- Job: carries three circuit boards upright inside a reception robot and lets their leads through to the other side.
- Datum: the robot's centreline, and heights above the floor.
- Posts: two 20 mm square tubes, middles 70 to each side, with pilots for 4.8 mm tapping screws 520, 750 and 980 high, and holes for stud ends at 550 and 650.
- Boards (width × height, middle): 150 × 110 at 600; 120 × 80 at 775; 110 × 80 at 930. M3 holes lie 5 in from their corners. They stand on pillars with M3 studs 5 long.
- Leads that pass through: up to 5 thick, in places two layers, leaving the boards' upper and lower edges within 49 of the centreline. The middle board's upper plugs are 30 long.
- Edges: a nylon grommet strip for 4 mm sheet is glued into each opening for leads, and takes 1 off it all round.
- Room: 180 wide, from 485 to 1,040 high.
- Load: boards under 1 kg, and plugging by hand.
- Indoors, dry; 120 a year.

This is a flat plate with many holes, so I laser-cut it and tap it in a jig, with no bends. The pillars need threads in the sheet. In 4 mm aluminium an M3 thread has eight turns, and the panel weighs about 0.8 kg. Steel of 2 mm would weigh 1.2 kg and leave four turns.

The plate is 164 × 504 mm, from 500 to 1,004 high, and covers both posts. Six 5.5 mm holes take the tapping screws, and twelve M3 threads the pillars.

Four slots of 104 × 22 mm, at 522, 680, 872 and 985, lie below, between and above the boards, so each lead finds a way close to its socket. The slot at 872 has its middle 57 above the middle board's edge, which leaves room for the 30 mm plugs and the bend of their leads. The grommet strip keeps the cut edges off the leads and leaves 102 × 20 mm of each slot. That width takes the outermost leads, and that height two layers.

CAD program (FreeCAD, mm):

```python
"""Rear panel, drawn flat: y is the height above the floor, and z = 0 is the face on the posts."""

import FreeCAD as App
import Part
from FreeCAD import Vector

CLEAR = {2: 2.4, 2.5: 2.9, 3: 3.4, 4: 4.5, 5: 5.5, 6: 6.6}  # clearance holes
POST_X = 70
PANEL_T = 4
PANEL_SCREWS = (520, 750, 980)
BOARD_INSET = 5
BOARDS = {"Base controller": (150, 80, 385), "Power board": (150, 110, 600), "Host computer": (120, 80, 775), "Motion controller": (110, 80, 930)}  # width, height, middle
PANEL_BOARDS = {name: sizes for name, sizes in BOARDS.items() if name != "Base controller"}  # that one stands on the posts, below this panel
REAR_WAYS = (522, 680, 872, 985)
WAY = (104, 22)


def corners(w, h):
    return [(x * w / 2, y * h / 2) for x in (-1, 1) for y in (-1, 1)]


def board_holes(w, h, z=0):
    return [(x, y + z) for x, y in corners(w - 2 * BOARD_INSET, h - 2 * BOARD_INSET)]


def slot(w, h, z):
    r = h / 2
    x = w / 2 - r
    wire = Part.Wire([
        Part.LineSegment(Vector(-x, z - r, 0), Vector(x, z - r, 0)).toShape(),
        Part.Arc(Vector(x, z - r, 0), Vector(x + r, z, 0), Vector(x, z + r, 0)).toShape(),
        Part.LineSegment(Vector(x, z + r, 0), Vector(-x, z + r, 0)).toShape(),
        Part.Arc(Vector(-x, z + r, 0), Vector(-x - r, z, 0), Vector(-x, z - r, 0)).toShape(),
    ])
    return Part.Face(wire).extrude(Vector(0, 0, PANEL_T))


parts = PANEL_BOARDS
ways = REAR_WAYS

sheet = Part.makeBox(164, 504, PANEL_T, Vector(-82, 500, 0))
sheet = sheet.makeFillet(6, [e for e in sheet.Edges if e.BoundBox.ZLength > PANEL_T / 2])

cuts = [slot(*WAY, z) for z in ways]
cuts += [Part.makeCylinder(CLEAR[5] / 2, PANEL_T, Vector(s * POST_X, z, 0)) for s in (-1, 1) for z in PANEL_SCREWS]
cuts += [Part.makeCylinder(1.5, PANEL_T, Vector(x, y, 0)) for part in parts.values() for x, y in board_holes(*part)]

result = sheet.cut(cuts)
Part.show(result)
```
